Lower half of the case of a slide-in quadcopter battery. It carries a pouch cell and a charge board, and is closed for good by a lid.

Datum: middle of the case's underside at its front end; x toward the rear, z up (mm).

- Body's rails: under the case at y ±13.8, tops at z -0.1. Side rails, beside the lid, at y ±15.45.
- Lid: joint at z 7.3. It stands 0.3 higher on its ridge until that melts in welding. When it is closed, two posts reach down to z 4.05 over the board's pegs, with bores of 1.4, 2.5 deep.
- Cell: 55 x 26 x 10, from x 21.7. It may swell, and must not be squeezed hard.
- Board: 19 x 27.6 x 0.8, middle at x 10.8, underside z 3.2, holes of 1.5 at x 18.0, y ±11.5. Sockets face forward: power at y 5.5 (10 wide, 5 high), micro-USB at y -7.5. Plugging in pushes the board rearward.
- End cap: closes the rear at x 79.9. Its tab, 1.2 thick, lies under the tray with its top at z -3.4, held with the latch by a 1.4 screw at x 77.7, y 0.
- 60,000 a year.

The case is handled, dropped and welded shut, and ABS suits all three. The tray is moulded with 1.1 mm walls, and its core forms the inside and both socket openings.

It is 30.6 wide at the joint, which leaves the case at least 0.15 to each side rail. The front edge is chamfered and its corners rounded, so it finds the rails.

The board sits on four posts, two with pegs through its holes. Pegs alone would take every push of a plug, so two ribs stand 0.05 behind the board. They are 1.0 thick and fit in the 1.4 between board and cell, which also keeps the board off the pouch. The cell has about 1 mm free at its sides and rear.

Lands in the rear corners rise 1.2 above the joint and locate the lid for welding. In front the board's pegs do the same. They rise to z 5.2, which puts them 0.85 into the lid's posts while it stands on its ridge; pegs just long enough to hold the board, to z 4.4, would reach in only 0.05. A boss reaches down to z -3.4 for the cap's tab and the latch screw, braced by a rib along the underside.

The model, in build123d:

```python
"""Battery tray. The brief's datum lies at x 4.3, y 0, z 17.0 in this program."""

import math
from build123d import *

WALL = 1.2
DRAFT = 0.7
PACK_X, PACK, PACK_Z, PACK_SEAM, PACK_WALL = (4.3, 84.2), 15.3, (17.0, 31.6), 24.3, 1.1
NOSE_LEAD = (1.2, 0.6)
CAP_Z = (11.1, 36.6)
LATCH_SCREW = 82.0
LATCH_T = 1.3
GRIP_X, GRIP_HIGH, LABEL, FIELD_DEEP = (42.0, 52.0), 1.6, (18.0, 68.0, 11.0), 0.15
CHARGE_BOARD, CHARGE_AT = (19.0, 27.6, 0.8), (15.1, 0.0, 20.2)
CHARGE_POST, CHARGE_STOP = 2.6, (0.05, 1.0)  # the posts under the charge board's pegs; play and thickness of the stops behind it
POWER_Y = 5.5
USB_Y = -7.5
RAIL_T = 1.1
S14 = dict(d=1.4, pilot=1.1, clear=1.6, head=2.9, boss=3.1)


def tan(degrees):
    return math.tan(math.radians(degrees))


def outline(corners, inset=0.0):
    """A closed outline through corners (u, v) or (u, v, radius), moved in by inset."""
    points = [Vector(c[0], c[1]) for c in corners]
    turn = math.copysign(1, sum(a.cross(b).Z for a, b in zip(points, points[1:] + points[:1])))
    ends = []
    for k, corner in enumerate(corners):
        a, b = (points[k] - points[k - 1]).normalized(), (points[(k + 1) % len(points)] - points[k]).normalized()
        tip = points[k] + Vector(-a.Y - b.Y, a.X + b.X) * (turn * inset / (1 + a.dot(b)))
        if len(corner) < 3:
            ends.append((tip, None, tip))
            continue
        bend = math.atan2(a.cross(b).Z, a.dot(b))
        r = max(corner[2] - inset * turn * math.copysign(1, bend), 0.25)
        reach = r * math.tan(abs(bend) / 2)
        ends.append((tip - a * reach, tip + (b - a).normalized() * (math.hypot(r, reach) - r), tip + b * reach))
    edges = []
    for (start, middle, end), following in zip(ends, ends[1:] + ends[:1]):
        edges += [Edge.make_three_point_arc(start, middle, end)] if middle is not None else []
        edges.append(Edge.make_line(end, following[0]))
    return Face(Wire(edges))


def plan(half):
    """The right half of a plan, with its mirror image."""
    return [*half, *((x, -y, *r) for x, y, *r in reversed(half))]


def rect(u0, u1, v0, v1, r=None):
    return [(u, v, r) if r else (u, v) for u, v in ((u0, v0), (u1, v0), (u1, v1), (u0, v1))]


def lofted(sketches, ruled=True):
    with BuildPart() as form:
        loft(list(sketches), ruled=ruled)
    return form.part


def drafted(corners, start, end, inset=0.0, draft=DRAFT, plane=Plane.XY):
    """A prism along the plane's normal that has its outline at start and narrows toward end."""
    return lofted([plane.offset(start) * outline(corners, inset), plane.offset(end) * outline(corners, inset + abs(end - start) * tan(draft))])


def prism(corners, start, end, inset=0.0, plane=Plane.XY):
    with BuildPart() as form:
        extrude(plane.offset(start) * outline(corners, inset), end - start, dir=plane.z_dir)
    return form.part


def profile(corners, y0=-80.0, y1=80.0, inset=0.0):
    """A side view (x, z), drawn out from y0 to y1."""
    return prism(corners, -y1, -y0, inset, Plane.XZ)


def pin(u, v, start, end, d, draft=DRAFT, plane=Plane.XY):
    """A boss or core pin that is d across at its tip, which is end, and grows toward start."""
    way = Plane(plane.from_local_coords((u, v, start)), z_dir=plane.z_dir * math.copysign(1, end - start))
    high = abs(end - start)
    return Solid.make_cone(d / 2 + high * tan(draft), d / 2, high, way) if draft else Solid.make_cylinder(d / 2, high, way)


def pair(*shapes):
    """Each shape of the right side, and its twin on the left."""
    return [twin for shape in shapes for twin in (shape, shape.mirror(Plane.XZ))]


def long_rib(y, corners, root, tip, thick=RAIL_T):
    """A thin rib along the body with the outline (x, z), thickening from the height tip to the height root."""
    thin, half = thick / 2, thick / 2 + abs(tip - root) * tan(0.55)
    return profile(corners, y - 2, y + 2) & prism([(y - half, root), (y + half, root), (y + thin, tip), (y - thin, tip)], -60, 100, plane=Plane.YZ)


def pack_half(end, wall=0.0):
    """Tray or lid, from the seam to end; with a wall, its hollow."""
    way = math.copysign(1, end - PACK_SEAM)
    return drafted(plan([(PACK_X[0], PACK, 2.0), (PACK_X[1], PACK)]), PACK_SEAM - way * bool(wall), end - way * wall, wall)


def pack_ports():
    """Openings in the front for the blades and the micro-USB B plug."""
    low = CHARGE_AT[2] + CHARGE_BOARD[2]
    return [prism(rect(POWER_Y - 5.2, POWER_Y + 5.2, low - 0.1, low + 5.1), 0, PACK_X[0] + 1.6, plane=Plane.YZ),
            prism(rect(USB_Y - 4.2, USB_Y + 4.2, low - 0.3, PACK_SEAM + 0.7), 0, PACK_X[0] + 1.6, plane=Plane.YZ)]


CHARGE_PEGS = [(CHARGE_AT[0] + 7.2, s * 11.5) for s in (1, -1)]
TAB_Z = CAP_Z[0] + LATCH_T  # underside of the cap's tab, which lies between the latch and the tray's boss


def nose_lead(z):
    """The chamfer on the front edge at the height z, which finds the rails."""
    (long, deep), way = NOSE_LEAD, math.copysign(1, PACK_SEAM - z)
    return profile([(PACK_X[0] - long, z + 2 * way * deep), (PACK_X[0] + 2 * long, z - way * deep), (PACK_X[0] - long, z - way * deep)])


def grip_fields():
    """A shallow field in each side, from the bottom to just over the seam."""
    return pair(drafted(rect(*GRIP_X, PACK - FIELD_DEEP, PACK + 1), PACK_SEAM, PACK_Z[0] - 1, draft=-DRAFT), prism(rect(*GRIP_X, PACK - FIELD_DEEP, PACK + 1), PACK_SEAM, PACK_SEAM + GRIP_HIGH))


def charge_stop():
    """A rib behind the charge board's corner, tied to its post and the wall. It takes a plug's push, and keeps the board off the cell"""
    (x, y), (play, thick), r, floor = CHARGE_PEGS[0], CHARGE_STOP, CHARGE_POST / 2, PACK_Z[0] + 0.5
    face = CHARGE_AT[0] + CHARGE_BOARD[0] / 2 + play
    return [drafted(rect(face, face + thick, y - r, PACK - PACK_WALL + 0.5), CHARGE_TOP, floor, draft=-DRAFT),
            drafted(rect(x, face + thick / 2, y - r + 0.1, y + r - 0.1), CHARGE_AT[2], floor, draft=-DRAFT)]


CHARGE_TOP = CHARGE_AT[2] + CHARGE_BOARD[2]

boss, inner = TAB_Z + WALL, PACK_X[1] - PACK_WALL
with BuildPart() as tray:
    add(pack_half(PACK_Z[0]))
    add(pin(LATCH_SCREW, 0, PACK_Z[0] + 0.5, boss, S14["boss"] + 0.3))
    add(long_rib(0, [(LATCH_SCREW - 6, PACK_Z[0] + 0.5), (LATCH_SCREW - 1.2, boss + 0.3), (LATCH_SCREW, boss + 0.3), (LATCH_SCREW, PACK_Z[0] + 0.5)], PACK_Z[0] + 1, boss))
    add([pack_half(PACK_Z[0], PACK_WALL), *pack_ports(), nose_lead(PACK_Z[0]), *grip_fields()[:2]], mode=Mode.SUBTRACT)
    add([pin(LATCH_SCREW, 0, CAP_Z[0], CAP_Z[0] + 5.6, S14["pilot"], 0), prism(rect(*LABEL[:2], -LABEL[2], LABEL[2], 1.0), PACK_Z[0] - 1, PACK_Z[0] + FIELD_DEEP)], mode=Mode.SUBTRACT)
    for x, y in CHARGE_PEGS:
        add([pin(x, y, PACK_Z[0] + 0.5, CHARGE_AT[2], CHARGE_POST), pin(x, y, CHARGE_AT[2], CHARGE_AT[2] + 2.0, 1.3, 0), pin(CHARGE_AT[0] - 3, y, PACK_Z[0] + 0.5, CHARGE_AT[2], 2.0)])
    add(pair(*charge_stop()))
    # Lands in the two rear corners locate the lid for welding, as the board's pegs do in front, 0.85 into its posts before the weld melts; the cell has 1 mm free at its sides and rear
    land, side = PACK_SEAM + 1.2, PACK - PACK_WALL
    add(pair(drafted(rect(inner - 1.1, inner + 0.5, 8, side + 0.5), PACK_Z[0] + 0.5, PACK_SEAM - 0.1, draft=0.55),
             lofted(Plane.XY.offset(z) * outline(rect(inner - 1.03, inner - back, 8.2, side - back)) for z, back in ((PACK_SEAM - 0.5, 0.06), (land - 0.4, 0.08), (land, 0.35)))))

result = tray.part
```
